An inert drone slides in and out of a floating tube and must itself float if lost. This is its fuselage; one a year. Stations run from its front face.

- Outside 70 mm, length 480 mm; the tail end matches a 56 mm flange.
- Nose: a spigot 49.9 mm across and 25 mm long, bonded watertight.
- Tail adapter: a spigot 45.7 mm across and 60 mm long, held by an M6 screw on the axis that reaches 14 mm beyond it.
- Eight ABS vanes have tenons 10 mm thick and 5.5 mm deep. Wings at 90 and 270 degrees: 100 mm long, centred at 180. Skids at 0 and 180 degrees: 60 mm, at 120. Fins at all four quarters: 86 mm, at 390.
- The other pieces weigh about 1.0 kg. The whole dummy displaces 2.5 litres and should weigh about 2 kg.
- Knocks of 150 N on a vane.

Buoyancy sets the inside. A solid middle would bring the dummy to about 2.7 kg against 2.5 litres displaced, and it would sink. A 48 mm bore, running back to station 380, takes out 0.67 kg and brings it to about 2.1 kg.

ABS bar is light, turns easily and cements to the vanes. The front is bored to 50 mm for 26 mm to take the nose. The tail is bored to 46 mm for 60 mm. The 40 mm of solid between the bores keeps the air space shut and holds the M6 thread, whose drill stops 19 mm short of it.

The wall is 11 mm, so slots 6 mm deep still leave 5 mm over the air space. They are routed 10.4 mm wide, with 0.2 mm a side for thickened cement. Their round ends lie beyond the tenons' length, so the tenons' corners stay square. The last 40 mm tapers to 56 mm to meet the flange.

The model, in build123d:

```python
"""Dummy body."""

from build123d import *

M6 = 6
M6_CORE = 5
BREAK = 0.5  # chamfer on turned edges
BODY_D, BODY_LEN, BODY_BORE, BODY_BORE_LEN = 70, 480, 48, 380
NOSE_SEAT_D, NOSE_SEAT_LEN = 50, 26
TAIL_D, TAIL_LEN = 56, 40
VANE_T = 10
SLOT_W, SLOT_DEPTH = VANE_T + 0.4, 6
WING_AT = 110
WING_ROOT = 140
WING_TENON = 100
SKID_AT = 70
SKID_ROOT = 100
SKID_TENON = 60
FIN_AT = 340
FIN_ROOT = 100
FIN_TENON = 86
WING_ANGLES, SKID_ANGLES, FIN_ANGLES = (90, 270), (180, 0), (0, 90, 180, 270)
ADAPTER_D = 46
ADAPTER_IN = 60
ADAPTER_THREAD = 17
ADAPTER_DRILL = 21
HIGH = (Align.CENTER, Align.CENTER, Align.MAX)


def radial(station, angle, radius):
    """A place on a cylinder about z, with its own z pointing outward."""
    return Rot(0, 0, angle) * Pos(radius, 0, station) * Rot(0, 90, 0)


def body_slots():
    """Each vane's slot: its angle, the station of its middle, and the length of its tenon."""
    return [*[(angle, WING_AT + WING_ROOT / 2, WING_TENON) for angle in WING_ANGLES], *[(angle, SKID_AT + SKID_ROOT / 2, SKID_TENON) for angle in SKID_ANGLES],
            *[(angle, FIN_AT + FIN_ROOT / 2, FIN_TENON) for angle in FIN_ANGLES]]


seat = BODY_LEN - ADAPTER_IN
with BuildPart() as body:
    with BuildSketch(Plane.XZ):
        Polygon((0, BODY_BORE_LEN), (BODY_BORE / 2, BODY_BORE_LEN), (BODY_BORE / 2, NOSE_SEAT_LEN), (NOSE_SEAT_D / 2, NOSE_SEAT_LEN), (NOSE_SEAT_D / 2, 0),
                (BODY_D / 2, 0), (BODY_D / 2, BODY_LEN - TAIL_LEN), (TAIL_D / 2, BODY_LEN), (ADAPTER_D / 2, BODY_LEN), (ADAPTER_D / 2, seat), (0, seat), align=None)
    revolve(axis=Axis.Z)
    chamfer([rims.sort_by(SortBy.RADIUS)[0] for rims in (body.edges().filter_by(GeomType.CIRCLE).group_by(Axis.Z)[end] for end in (0, -1))], BREAK)
    with Locations((0, 0, seat)):
        Cylinder(M6 / 2, ADAPTER_THREAD, align=HIGH, mode=Mode.SUBTRACT)
        Cylinder(M6_CORE / 2, ADAPTER_DRILL, align=HIGH, mode=Mode.SUBTRACT)
    for angle, station, tenon in body_slots():
        with BuildSketch(Plane(radial(station, angle, BODY_D / 2))):
            SlotCenterToCenter(tenon, SLOT_W)
        extrude(amount=-SLOT_DEPTH, mode=Mode.SUBTRACT)

result = body.part
```
